A long sheet-steel box on an outdoor breaker houses the linkage between its poles. This part closes one end of it. The box is a folded trough, 310 mm wide inside, with an inside bend radius of 6 mm, under a deck whose lower face is 235 mm above the trough's floor.

A linkage bar, up to 30 mm in diameter, must go in endwise after the box has been welded. It travels along a line 30.8 mm above the floor and 55 mm from the middle, toward the transformers. Cranks hang just above that line, so it can't be raised. Afterwards the way in has to be shut against rain and hose water, and opened again for repairs. Each box has two ends, which makes 600 a year.

The trough and deck fix the outline: 310 x 235 mm, with the two lower corners rounded to 6 mm to follow the bends. I make it from 5 mm S235, cut by laser, to be welded in all round.

The bar needs a round opening that can be closed tightly. A thread M40 x 1.5 takes a standard sealed plug, and 5 mm of plate gives it three full turns. Its core of about 38 mm leaves 4 mm round the 30 mm bar. The opening's lower edge stays 10.8 mm above the plate's edge, clear of the weld.

This hole is drilled and tapped after the laser cutting, since a thread needs a clean round wall. The same plate serves at both ends of the box, so the bar can go in or come out from either side.

The model, in build123d:

```python
"""Box end."""

from math import asin, cos, degrees, dist, radians
from build123d import *

STAND_H = 750
BOX_D = 320
BOX_H = 250
BOX_T = 5
BOX_R = 6
DECK_T = 10
BOX_FLOOR = STAND_H + BOX_T
BOX_ROOM = BOX_H - BOX_T - DECK_T
PLUG_D, PLUG_DROP = 40, 35  # the tie bar goes in through the end wall, under the cranks
GAP, WIPE = 22, 4  # open contact gap, overtravel
GIVE = 2  # more stroke, for what the pins' play and the bending of shafts, cranks and frame take under the contact springs
STROKE = GAP + WIPE + GIVE
CRANK_ARM, CRANK_Z = 56, 875
CRANK_SWING = degrees(asin(STROKE / 2 / CRANK_ARM))  # each way from level
CRANK_REACH = CRANK_ARM * cos(radians(CRANK_SWING))
TIE_Y, TIE_Z = -55, CRANK_Z - CRANK_REACH
STANDING = (Align.CENTER, Align.CENTER, Align.MIN)
CENTRE = [(0, 0)]


def boss(d, z0, z1, at=CENTRE, mode=Mode.ADD):
    with Locations(*[(x, y, z0) for x, y in at]):
        Cylinder(d / 2, z1 - z0, align=STANDING, mode=mode)


def bore(d, z0, z1, at=CENTRE):
    boss(d, z0, z1, at, Mode.SUBTRACT)


def outline(points, plane=Plane.XY):
    """A closed outline; a third number rounds that corner."""
    with BuildSketch(plane) as sketch:
        Polygon(*[point[:2] for point in points], align=None)
        for radius in sorted({point[2] for point in points if len(point) > 2}):
            spots = [point[:2] for point in points if point[2:] == (radius,)]
            fillet([v for v in sketch.vertices() if any(dist((v.X, v.Y), spot) < 1e-4 for spot in spots)], radius)
    return sketch.sketch


half = BOX_D / 2 - BOX_T
with BuildPart() as end:
    extrude(outline([(-half, 0, BOX_R), (half, 0, BOX_R), (half, BOX_ROOM), (-half, BOX_ROOM)]), BOX_T)
    bore(PLUG_D, 0, BOX_T, [(TIE_Y, TIE_Z - PLUG_DROP - BOX_FLOOR)])  # M40 x 1.5

result = end.part
```
